Forklift drivers set pallets down at a rack lane's entry up to 60 mm off centre, and a leaning guide on each side must bring them within 30. The pallet is 1200 wide and 1100 long and weighs 1520 kg loaded. Two steel lugs, 1050 apart, hold the guide; their edges lean outward by 24° from upright, and put the lower end of its face 624 from the lane's centre. Rack uprights beside it begin at 675. The pallet slides on the forks, so it pushes sideways with about a fifth of its weight, 3 kN, normally with its ends within about 50 of the lugs. 600 guides a year.

The face's lower edge, rounded by 6 mm, leaves the pallet 26 mm of freedom, inside the 30 allowed. How far out it can catch one depends on its height: 110 mm at 24° brings its top to 669, so it takes a pallet 68 mm off. With its 3 mm thickness it ends under 4 mm inside the uprights, so it can't be much higher.

A flat strip would bow, so the lower edge is folded outward into a 30 mm flange. That also gives the pallet a rounded edge to slide past. It is 3 mm S235, laser-cut, folded, welded to its lugs and powder coated.

The length of 1250 mm covers the whole pallet and runs about 100 past each lug. A corner that pushes with 3 kN 50 mm from a lug gives 143 N m and about 210 MPa at the flange's edge, close to the yield of 235. A full push midway between the lugs would bend the guide, which is the price of thin sheet here.

The model, in FreeCAD:

```python
"""Entry guide. Its heel lies on the y axis, and its face on x = 0."""

import math
import FreeCAD as App
import Part
from FreeCAD import Vector

ENTRY_GUIDE = (30, 1250, 110)
ENTRY_GUIDE_T = 3


def outline(corners):
    """A face on the XZ plane through corners (u, v), or (u, v, radius) where they are round."""
    points = [Vector(c[0], 0, c[1]) for c in corners]
    count = len(points)
    bends = []
    for i, corner in enumerate(corners):
        p = points[i]
        if len(corner) == 2:
            bends.append((p,))
            continue
        radius = corner[2]
        before = (points[i - 1] - p).normalize()
        after = (points[(i + 1) % count] - p).normalize()
        half = before.getAngle(after) / 2
        setback = radius / math.tan(half)
        middle = p + (before + after).normalize() * (radius / math.sin(half) - radius)
        bends.append((p + before * setback, middle, p + after * setback))
    edges = []
    for i, bend in enumerate(bends):
        edges.append(Part.LineSegment(bends[i - 1][-1], bend[0]).toShape())
        if len(bend) == 3:
            edges.append(Part.Arc(*bend).toShape())
    return Part.Face(Part.Wire(edges))


def angle_section(a, b, t, r):
    """An angle of sheet with its heel at the origin, and legs a along u and b along v (either may be negative)."""
    tu, tv = math.copysign(t, a), math.copysign(t, b)
    return [(0, 0, r + t), (a, 0), (a, tv), (tu, tv, r), (tu, b), (0, b)]


flange, length, high = ENTRY_GUIDE
section = outline(angle_section(flange, high, ENTRY_GUIDE_T, ENTRY_GUIDE_T))
guide = section.translated(Vector(0, length / 2, 0)).extrude(Vector(0, -length, 0))

result = guide
Part.show(result)
```
